A glazing robot lifts heavy panes ahead of its front wheels and needs counterweight at the tail. Some of it goes into the narrow space between each chassis side plate and the hood. Lengths are behind the front axle, heights from the ground.

- At least 18 kg a side, as far back as possible.
- Space: 40 mm deep at the side plate, narrowing to 34 mm at the bottom. The tail wall stands at 1,658 mm; the hood's wheel arch reaches up to 505 mm and its shoulder begins at about 725 mm.
- Two M16 through bolts, shared with other ballast, at 1,550 and 1,290 mm, both 560 mm high. Their 10 mm heads bear on this part.
- A hood standoff, 13 mm hexagon, crosses the space at 1,620 mm, 665 mm high.
- The same part should fit left and right. 120 a year.

Only mass counts here, so plain S235 is enough, laser cut, drilled and powder coated. At 25 mm thick, with 10 mm bolt heads on top, it stays inside the hood.

The plate runs from 1,146 to 1,644 mm behind the axle and from 505 to 715 mm high. Less its corner notch, that is about 0.100 m² x 25 mm x 7,850 kg/m³ = 19.7 kg. The rear edge stops 14 mm short of the tail wall, so the mass sits as far back as it can.

The upper rear corner is cut away to pass the standoff with over 17 mm to spare. A notch open at the edge lets the weight go on from the side with the standoff in place or not. Two 17.5 mm holes take the M16 bolts. Being flat, it serves either side as it is.

The part in CadQuery (millimetres):

```python
"""Side weight. Between side plate and hood, on the ballast's bolts; the notch passes a standoff.
Drawn lying flat: x is forward from the front axle, so lengths behind it are negative; y is the height from the ground."""

import cadquery as cq

DECK_Z, DECK_T = 490, 15  # tail deck
BALLAST_BOLTS = [(-1550, 560), (-1290, 560)]
SIDE_WEIGHT_T, BALLAST_Y = 25, (-1644, -1146)
HOOD_SCREWS = [(-1620, 665), (-1080, 228), (-620, 228), (-440, 455)]

(rear, front), low, top, notch = BALLAST_Y, DECK_Z + DECK_T, 715, (HOOD_SCREWS[0][0] + 25, HOOD_SCREWS[0][1] - 25)

result = (
    cq.Workplane("XY")
    .polyline([(rear, low), (front, low), (front, top), (notch[0], top), notch, (rear, notch[1])])
    .close()
    .pushPoints(BALLAST_BOLTS)
    .circle(17.5 / 2)
    .extrude(SIDE_WEIGHT_T)
    .edges("|Z and (<X or >X or >Y)")
    .fillet(15)
    .edges(cq.selectors.NearestToPointSelector((*notch, SIDE_WEIGHT_T / 2)))
    .fillet(20)
)
```
